Datum: wrist centre; X forward (roll axis), Y left (bend axis), Z up; mm.

- Job: carries a robot's bend joint on its roll joint.
- Rear: reducer hub Ø186 at x = −276, twelve M10 at radius 84.
- Left: reducer hub Ø150 at y = 54, twelve M10 at radius 60.
- Right: bearing 50 × 80 × 10 behind an 8 wide seal, outer face y = −60.
- Inside: Ø38 drive tube along X; its bearing Ø55, x = −68 to −58; its seal 38 × 52 × 7 at the rear. Two Ø74 mitre gears meet at the datum.
- Front: press-in cap 76 × 8 at x = 48.
- Also: M12×1 zeroing cartridge at z = 110, rear; zeroing notch at x = −132, y = 58; M6 buffers at x = −164, z = ±48; M14 hose rod at (−258, 68, 86); M16 oil plug.
- The fork swings ±125° past the neck.
- Peak 3.8 kN m about either axis. 1,500 yearly.

Two joints, a gear room and a hollow neck at right angles call for a cored casting. Ductile iron gives strength in a slim neck, which the swinging fork needs.

The neck narrows to about 94 × 92 mm round a 46 mm bore. Taken as a round tube, it sees about 70 MPa under 3.8 kN m of bending and as much torsion. To the rear it flares into a 198 mm flange for the reducer's screws, and on the left into a 186 mm disc.

Both hubs sit in 4 mm recesses with 0.15 mm of play on the diameter, which place them only roughly; each reducer is centred by its shaft before its screws are tightened. A 76 mm bore from the left and another from the front make the gear room. Gears and tube go in through these, and the front one takes the cap. The tube's bearing seat is bored from the front too.

Cartridge lug, notch boss and hose-rod boss are cast on. The body is milled from six sides and painted, with seats, joint faces and threads left bare.

The part in build123d (millimetres):

```python
"""Wrist body."""

import functools
import math
from bisect import bisect
from collections import namedtuple
from itertools import accumulate
from build123d import *

Seat = namedtuple("Seat", "name plane d depth cored above lead island points", defaults=(0, 4, 0, 0, ((0, 0),)))
Flat = namedtuple("Flat", "name plane width height above walled", defaults=(4, False))
Pocket = namedtuple("Pocket", "name plane width height depth above", defaults=(0,))
Holes = namedtuple("Holes", "name plane points kind d depth above pitch", defaults=(0, 0))  # kind: drill, tap, ream or flat
Bearing = namedtuple("Bearing", "bore d width")
Reducer = namedtuple("Reducer", "d flange pilot sunk hub proud circle screw input")


def facing(way, x=0, y=0, z=0):
    """The plane through x, y, z that looks along an axis. Its own x is the piece's X, or Y where it looks along X."""
    normal = [{"+": 1, "-": -1}[way[0]] * (axis == way[1]) for axis in "XYZ"]
    return Plane((x, y, z), x_dir=(0, 1, 0) if way[1] == "X" else (1, 0, 0), z_dir=normal)


def shifted(plane, x, y):
    return Plane(plane.from_local_coords((x, y, 0)), x_dir=plane.x_dir, z_dir=plane.z_dir)


def polar(radius, angle):
    return radius * math.cos(math.radians(angle)), radius * math.sin(math.radians(angle))


def stud_seat(name, plane, thread, face, depth, above=6, pitch=0):
    return [Holes(f"{name} face", plane, [(0, 0)], "flat", face, 0, above), Holes(name, plane, [(0, 0)], "tap", thread, depth, 0, pitch)]


STOCK, DRAFT, POCKET_RADIUS = 3, 2, 10
SEAT_PLAY = 0.15
TIGHT = 0.02
PITCH = {3: 0.5, 4: 0.7, 5: 0.8, 6: 1, 8: 1.25, 10: 1.5, 12: 1.75, 16: 2, 20: 2.5, 24: 3}
CLEAR = {3: 3.4, 4: 4.5, 5: 5.5, 6: 6.6, 8: 9, 10: 11, 12: 13.5, 16: 17.5, 20: 22, 24: 26}
B_6907 = Bearing(35, 55, 10)
B_16010 = Bearing(50, 80, 10)
SEAL_FORK = Bearing(50, 80, 8)
SEAL_NECK = Bearing(38, 52, 7)
PLUG, PLUG_PITCH, PLUG_LENGTH = 16, 1.5, 10  # oil plugs DIN 908 M16x1.5
A4_UNIT = Reducer(240, 40, 190, 20, 186, 52, 218, 10, 56)
A5_UNIT = Reducer(236, 28, 184, 34, 150, 34, 210, 8, 48)
A4_HUB_BOLTS = [polar(84, side * a) for side in (1, -1) for a in (9, 27, 90, 108, 153, 171)]
A5_HUB_BOLTS = [polar(60, side * a) for side in (1, -1) for a in range(45, 146, 20)]
CARTRIDGE_THREAD = 12
CARTRIDGE_NOSE = 12
FEELER_OUT = 4
FEELER_GAP = 2
NOTCH_D = 8
NOTCH_OFF = CARTRIDGE_NOSE + FEELER_OUT + FEELER_GAP  # from a cartridge's seat to the face with the notch
A4_FEELER_RADIUS = 110
A5_FEELER_RADIUS = 132


def cartridge_seat(plane, depth=17):
    return stud_seat("zeroing cartridge", plane, CARTRIDGE_THREAD, 22, depth, 4, 1)


def notch(plane):
    return Holes("zero notch", plane, [(0, 0)], "drill", NOTCH_D, 0, 1)


def oil_port(name, plane, depth, above=12):
    return [Holes(f"{name} face", plane, [(0, 0)], "flat", 24, 0, above), Holes(name, plane, [(0, 0)], "tap", PLUG, PLUG_LENGTH + 3, 0, PLUG_PITCH),
            Holes(f"{name} passage", plane, [(0, 0)], "drill", 10, depth)]


A4_CASE_X = -328
NECK_REAR, NECK_FLANGE = A4_CASE_X + A4_UNIT.proud - 4, -240
HEAD_D, HEAD_RIGHT, HEAD_LEFT, HEAD_ROOM, DISC_D = 124, -60, 58, 76, 186
NECK = [(-250, -66, 66, -66, 66, 2, 0), (-215, -56, 58, -58, 58, 2.2, 0), (-150, -45, 50, -50, 50, 2.6, 0), (-95, -44, 50, -46, 46, 3, 0), (-20, -52, 50, -52, 52, 3, 0)]
NECK_FACE, DISC_FACE, HEAD_SIDE = facing("-X", NECK_REAR), facing("+Y", y=HEAD_LEFT), facing("-Y", y=HEAD_RIGHT)
TUBE_BEARING_X, CAP_PLANE = -68, facing("+X", 48)
A4_CARTRIDGE = facing("+X", A4_CASE_X + A4_UNIT.flange + NOTCH_OFF, 0, A4_FEELER_RADIUS)
A5_NOTCH = shifted(DISC_FACE, *polar(A5_FEELER_RADIUS, 180))
A5_STOPS, NECK_PORT, NECK_SEAL_FACE = [facing("+Z", -164, 0, 48), facing("-Z", -164, 0, -48)], facing("+Y", -195, 52), NECK_FACE.offset(-4)
HOSE_ROD_PLANE, HOSE_ROD_THREAD = facing("+Z", -258, 68, 86), 14
WRIST_CUTS = [
    Seat("flange face", NECK_FACE, 256, 0, 44),
    *cartridge_seat(facing("-X", NECK_REAR, 0, A4_FEELER_RADIUS))[1:],
    Seat("A4 hub seat", NECK_FACE, A4_UNIT.hub + SEAT_PLAY, 4, 44, 0, 0.5),
    Seat("neck seal seat", NECK_SEAL_FACE, SEAL_NECK.d, SEAL_NECK.width + 1, 42, 0, 1),
    Holes("A4 hub screws", NECK_FACE.offset(-4), A4_HUB_BOLTS, "drill", CLEAR[10], 39),
    Seat("disc face", DISC_FACE, 296, 0, 66),
    notch(A5_NOTCH),
    Seat("A5 hub seat", DISC_FACE, A5_UNIT.hub + SEAT_PLAY, 4, 66, 0, 0.5),
    Seat("bevel room", DISC_FACE.offset(-4), HEAD_ROOM, 99, 66, 0),
    Holes("A5 hub screws", DISC_FACE.offset(-4), A5_HUB_BOLTS, "tap", 10, 17),
    Seat("side face", HEAD_SIDE, 140, 0, 66),
    Seat("support bearing seat", HEAD_SIDE, B_16010.d - TIGHT, SEAL_FORK.width + B_16010.width, 66, 0, 0.5),
    Seat("front mouth", CAP_PLANE, 96, 0, 0, 45),
    Seat("disc relief", CAP_PLANE.offset(28), 106, 0, 0, 17),  # room for the cutter's nut
    Seat("front bore", CAP_PLANE, HEAD_ROOM, 89, 0, 0, 0.5),
    Seat("hub room", CAP_PLANE.offset(-89), 60, 17, 44, 0),
    Seat("tube bearing seat", facing("+X", TUBE_BEARING_X + B_6907.width), B_6907.d - TIGHT, B_6907.width, 44, 0, 0.5),
    *[Flat("A4 screw seats", facing(side, NECK_FLANGE + 9).offset(out), 20, 156, 100 - out) for side, out in (("+Y", 66), ("-Y", 66), ("+Z", 71), ("-Z", 71))],
    Flat("cartridge face", facing("+Z", A4_CARTRIDGE.origin.X + 10, 0, A4_FEELER_RADIUS - 10.5), 20, 60, 25),
    *[cut for stop in A5_STOPS for cut in stud_seat("buffer stud", stop, 6, 22, 8)],
    *oil_port("oil port", NECK_PORT, 20, 7),
    Holes("hose rod face", HOSE_ROD_PLANE, [(0, 0)], "flat", 30, 0, 4),
    Holes("hose rod", HOSE_ROD_PLANE, [(0, 0)], "tap", HOSE_ROD_THREAD, 21, 0, 1.5),
]
CUT, STRETCH = Mode.SUBTRACT, 10


def cross_section(x, y0, y1, z0, z1, fullness, mid, slope, spans=14):
    """The outline across X at x: y0 to y1 wide at height mid, z0 to z1 high. Fullness 2 is an ellipse, 6 nearly square. Both halves lean in by slope."""
    y, half, edges = (y0 + y1) / 2, (y1 - y0) / 2, []
    for high, power in zip((z1 - mid, z0 - mid), fullness):
        lean = min(slope * abs(high), 0.6 * half) * min(power - 2, 1)
        turns = [k * math.pi / 200 for k in range(201)]
        rise = [abs(math.sin(t)) ** (2 / power) if 0 < k < 200 else 0 for k, t in enumerate(turns)]
        fine = [(y + (half - lean * r) * math.copysign(abs(math.cos(t)) ** (2 / power), math.cos(t)), mid + high * r) for t, r in zip(turns, rise)]
        run = [0, *accumulate(math.hypot((b[0] - a[0]) / half, (b[1] - a[1]) / high) for a, b in zip(fine, fine[1:]))]
        spots = [(bisect(run, s := run[-1] * k / spans) - 1, s) for k in range(1, spans)]
        inner = [[a + (b - a) * (s - run[i]) / (run[i + 1] - run[i]) for a, b in zip(fine[i], fine[i + 1])] for i, s in spots]
        ways = [Vector(0, -lean, way * high) * (run[-1] / spans) for way in (1, -1)]
        edges.append(Edge.make_spline([Vector(x, *p) for p in (fine[0], *inner, fine[-1])], ways, parameters=list(range(spans + 1)), scale=False))
    return Wire(edges)


def even(rows):
    """Rows at even steps, on curves that pass through the given ones and never overshoot them."""
    flat = [(*r[:5], *(r[5] if isinstance(r[5], tuple) else (r[5], r[5])), r[6]) for r in rows]
    steps = [math.hypot(b[0] - a[0], max(abs(v - u) for u, v in zip(a[1:5], b[1:5]))) for a, b in zip(flat, flat[1:])]
    rates = [[(v - u) / h for u, v in zip(a, b)] for a, b, h in zip(flat, flat[1:], steps)]
    slopes = [rates[0], *([2 * p * q / (p + q) if p * q > 0 else 0 for p, q in zip(a, b)] for a, b in zip(rates, rates[1:])), rates[-1]]
    out, count = [], STRETCH * max(round(sum(steps) / 200), 1) + 1
    for i in range(count):
        s, k = i * sum(steps) / (count - 1), 0
        while k < len(steps) - 1 and s > steps[k]:
            s, k = s - steps[k], k + 1
        t, h = s / steps[k], steps[k]
        r = [(1 + 2 * t) * (1 - t) ** 2 * a + t * (1 - t) ** 2 * h * p + t * t * (3 - 2 * t) * b + t * t * (t - 1) * h * q
             for a, b, p, q in zip(flat[k], flat[k + 1], slopes[k], slopes[k + 1])]
        out.append((*r[:5], (r[5], r[6]), r[7]))
    return out


def sculpt(rows, plane=Plane.XY, mode=Mode.ADD):
    """Lofts a flowing body along the plane's x through rows; its pattern is drawn along the plane's normal."""
    wires = [plane * cross_section(*row, math.tan(math.radians(DRAFT))) for row in even(rows)]
    stretches = [Shell.make_loft(wires[k:k + STRETCH + 1]) for k in range(0, len(wires) - 1, STRETCH)]
    add(Solid(Shell([Face(wires[0]), *(face for stretch in stretches for face in stretch.faces()), Face(wires[-1])])), mode=mode)


def outline(plane, corners):
    """A sketch through corners (x, y) or (x, y, radius)."""
    with BuildSketch(plane) as sketch:
        with BuildLine():
            Polyline([c[:2] for c in corners], close=True)
        make_face()
        for x, y, radius in (c for c in corners if len(c) == 3):
            fillet(sketch.vertices().sort_by_distance((x, y, 0))[0], radius)
    return sketch.sketch


def discs(plane, d, points=((0, 0),)):
    with BuildSketch(plane) as sketch:
        with Locations(*points):
            Circle(d / 2)
    return sketch.sketch


def oblong(plane, width, height, radius=0, at=(0, 0)):
    with BuildSketch(plane) as sketch:
        with Locations(at):
            RectangleRounded(width, height, radius) if radius else Rectangle(width, height)
    return sketch.sketch


def spin(profile, plane=Plane.XY, mode=Mode.ADD, start=0, angle=360):
    """Revolves a profile of (radius, height) or (radius, height, fillet) about the plane's normal."""
    axis = Axis(plane.origin, plane.z_dir)
    out = plane.x_dir.rotate(Axis((0, 0, 0), plane.z_dir), start)
    revolve(outline(Plane(plane.origin, x_dir=out, z_dir=out.cross(plane.z_dir)), profile), axis, angle, mode=mode)


def rod(d, start, end, plane=Plane.XY, mode=Mode.ADD, points=((0, 0),)):
    """Extrudes circles from one height over the plane to another."""
    extrude(discs(plane.offset(start), d, points), end - start, dir=plane.z_dir, mode=mode)


def boss(plane, d, length, stock=STOCK, flare=6):
    """A cast boss that ends on a plane, with stock for facing, and widens toward its root."""
    spin([(0, stock), (d / 2, stock, 2), (d / 2 + length * math.tan(math.radians(flare)), -length), (0, -length)], plane)


def ear(plane, angle, length, thickness, d=26, spread=8):
    """A cast ear under a plane, with stock for facing; it widens toward its root, which lies at an angle."""
    turned_plane = Plane(plane.offset(STOCK).location * Rot(0, 0, angle))
    extrude(outline(turned_plane, [(-d / 2, -d / 2, d / 2 - 1), (length, -d / 2 - spread), (length, d / 2 + spread), (-d / 2, d / 2, d / 2 - 1)]), thickness + STOCK, dir=-plane.z_dir)


def drill_point(d):
    return d / 2 / math.tan(math.radians(70))


def pilot_of(holes):
    """Diameter and depth of the drill that goes before a tap or reamer."""
    pitch = holes.pitch or PITCH.get(holes.d)
    if holes.kind == "tap":
        return round(holes.d - pitch + 0.01, 1), holes.depth + 2 * pitch
    return (holes.d - 0.3, holes.depth + 1) if holes.kind == "ream" else (holes.d, holes.depth)


def cut_profile(cut):
    """The half section of what a seat or hole takes away."""
    r = cut.d / 2
    if isinstance(cut, Seat):
        inner = cut.island / 2
        mouth = [(r, -cut.lead), (r + cut.lead, 0)] if cut.lead else [(r, cut.above)]
        return [(inner, -cut.depth), (r, -cut.depth), *mouth, (inner, mouth[-1][1])]
    d, depth = pilot_of(cut)
    under = [(d / 2, -cut.depth), (d / 2, -depth)] if d < cut.d else []
    return [(0, cut.above), (r, cut.above), (r, -cut.depth), *under, (0, -depth - (0 if cut.kind == "flat" else drill_point(d)))]


def removed_by(cut):
    """The solids that a face, pocket, seat or set of holes takes away."""
    if isinstance(cut, (Flat, Pocket)):
        depth, radius = (cut.depth, POCKET_RADIUS) if isinstance(cut, Pocket) else (0, 25 if cut.walled else 0)
        return [Solid.extrude(oblong(cut.plane.offset(-depth), cut.width, cut.height, radius).face(), cut.plane.z_dir * (depth + cut.above))]
    tool = Solid.revolve(outline(Plane.XZ, cut_profile(cut)).face(), 360, Axis.Z)
    return [cut.plane.location * Pos(x, y) * tool for x, y in cut.points]


def machine(cuts):
    """Takes faces, seats and holes from the part being built."""
    if cuts:
        add([tool for cut in cuts for tool in removed_by(cut)], mode=CUT)


@functools.cache
def wrist_skin():
    with BuildPart() as skin:
        sculpt(NECK)
        spin([(0, STOCK), (99, STOCK), (98.5, -24), (96, -25), (94, NECK_REAR - NECK_FLANGE, 2), (0, NECK_REAR - NECK_FLANGE - 3)], NECK_FACE)
        spin([(0, STOCK), (DISC_D / 2, STOCK), (DISC_D / 2, -16, 6), (HEAD_D / 2, -34, 10), (HEAD_D / 2, HEAD_RIGHT - HEAD_LEFT - STOCK, 5), (0, HEAD_RIGHT - HEAD_LEFT - STOCK)], DISC_FACE)
        ear(A4_CARTRIDGE, -90, 20, A4_CARTRIDGE.origin.X - NECK_REAR + 2, spread=4)
        boss(A5_NOTCH, 22, 14)
        boss(HOSE_ROD_PLANE, 28, 42, flare=3)
    return skin.part


@functools.cache
def wrist_core():
    with BuildPart() as core:
        spin([(0, -320), (23, -320), (23, -262), (42, -250), (42, -235), (23, -100), (23, 100), (0, 100)], Plane.YZ)
        rod(70, -100, 100, Plane.XZ)
    return core.part


with BuildPart() as wrist:
    add(wrist_skin())
    add(wrist_core(), mode=CUT)
    machine(WRIST_CUTS)

result = wrist.part
```
